Design the driven wheel for a rail car; 40 a year, two to a car.

Measure across the car from the rail's middle, outward positive. The rail is a flat S355 bar, 50 wide, and the axle's centre runs 90 above it. The axle is 40 h6 and ends at +26. It has a 12 x 8 x 50 key, centred at 0 and seated 5 deep in the axle; its seat is open at the axle's end, so that the key slides out that way. The housing's inner faces are at -33 and +50. Four M14 bearing screws come through the first, on a 102 square round the axle, and end at -29. The second has a 92 hole round the axle, through which cap, key and axle are drawn out. A cap of 86 diameter closes the axle's end and holds the wheel along it; it has three 9 mm holes on a 68 circle. Separate rollers guide the car, so the wheel needn't.

Rolling load is 3.5 kN, rising to 6.4 kN at standstill. Torque peaks at 140 N m, and one wheel may take it all. The axle tilts about 0.3 degrees under load. Rails are dusty and oily. The wheel must come off without a press.

Steel on steel suits the rolling load, so the wheel is C45, turned from a slug to 180 diameter and 52 wide. That covers the 50 mm rail and puts the outer face at +26, flush with the axle's end, where the cap can lie on both.

A flat tread would bear on its edge when the axle tilts. I crown it to 1,500 mm radius, which moves the contact only 1,500 x sin 0.3° = 8 mm from the middle. The edges have 2 mm chamfers.

The 40 H7 bore slides on the axle and has a broached keyway, 12 wide, with 0.3 mm over the key's back. At 140 N m the key carries 7 kN. On 38 mm of straight flank, 3 high, that is about 61 MPa.

Three M8 threads on a 68 circle take the cap. They sit at 60, 180 and 300 degrees from the keyway, which keeps them clear of it. Thread depth is 17. Once cap and key are out, the axle slides out of the wheel. It is oiled, as paint would wear off the tread.

The part in build123d (millimetres):

```python
"""Driven wheel. z runs outward from its inner face."""

import cmath
import math
from collections import namedtuple
from build123d import *

DOWN = (0, 0, -1)
ON = (Align.CENTER, Align.CENTER, Align.MIN)
Bore = namedtuple("Bore", "at way d depth kind blind sink", defaults=("clear", 0, 0))
PITCH = {3: 0.5, 4: 0.7, 5: 0.8, 6: 1, 8: 1.25, 10: 1.5, 12: 1.75, 14: 2, 16: 2, 20: 2.5}  # ISO 261 coarse
LEAD_IN = 1
WHEEL_D = 180
WHEEL_W = 52
WHEEL_EDGE = 2
CROWN = 1500  # radius across the tread, so that a wheel bears near its middle when the axle bends
TREAD_EDGE_D = WHEEL_D - 2 * (CROWN - math.sqrt(CROWN ** 2 - (WHEEL_W / 2 - WHEEL_EDGE) ** 2))
AXLE_D = 40
AXLE_CAP_BOLTS = 68
AXLE_CAP_BOLT_AT = [cmath.rect(AXLE_CAP_BOLTS / 2, math.radians(60 + 120 * k)) for k in range(3)]
DRIVEN_WHEEL_HOLES = [Bore((p.real, p.imag, WHEEL_W), DOWN, 8, 22, "tap", blind=17) for p in AXLE_CAP_BOLT_AT]
AXLE_KEY = (12, 8, 50, 5)
KEY_PLAY = 0.3  # over the key's back


def facing(at, z_dir, x_dir=None):
    """A place whose z points along z_dir."""
    return Location(Plane(origin=at, x_dir=x_dir, z_dir=z_dir))


def drill(holes):
    """Cuts a list of holes into the part being built; threads are plain, at the major diameter."""
    for hole in holes:
        with Locations(facing(hole.at, hole.way)):
            Cylinder(hole.d / 2, hole.blind or hole.depth, align=ON, mode=Mode.SUBTRACT)
            if hole.blind:
                core = round(hole.d - PITCH[hole.d], 1) / 2
                Cylinder(core, hole.depth, align=ON, mode=Mode.SUBTRACT)
                with Locations((0, 0, hole.depth)):
                    Cone(core, 0, core / math.tan(math.radians(59)), align=ON, mode=Mode.SUBTRACT)
            if hole.sink:
                Cone(hole.sink / 2, 0, hole.sink / 2, align=ON, mode=Mode.SUBTRACT)


def keyway_top(key, d):
    """From a hub's axis to the floor of its keyway."""
    return d / 2 - key[3] + key[1] + KEY_PLAY


def wheel_section():
    """Half the section of a wheel's blank, with its crowned tread."""
    r = TREAD_EDGE_D / 2
    with BuildSketch(Plane.XZ) as section:
        with BuildLine():
            Polyline((r, WHEEL_EDGE), (r - WHEEL_EDGE, 0), (0, 0), (0, WHEEL_W), (r - WHEEL_EDGE, WHEEL_W), (r, WHEEL_W - WHEEL_EDGE))
            ThreePointArc((r, WHEEL_W - WHEEL_EDGE), (WHEEL_D / 2, WHEEL_W / 2), (r, WHEEL_EDGE))
        make_face()
    return section.sketch


with BuildPart() as wheel:
    revolve(wheel_section(), axis=Axis.Z)
    Cylinder(AXLE_D / 2, WHEEL_W, align=ON, mode=Mode.SUBTRACT)
    chamfer([face.inner_wires()[0].edge() for face in wheel.faces().filter_by(Plane.XY)], LEAD_IN)
    Box(keyway_top(AXLE_KEY, AXLE_D), AXLE_KEY[0], WHEEL_W, align=(Align.MIN, Align.CENTER, Align.MIN), mode=Mode.SUBTRACT)
    drill(DRIVEN_WHEEL_HOLES)

result = wheel.part
```
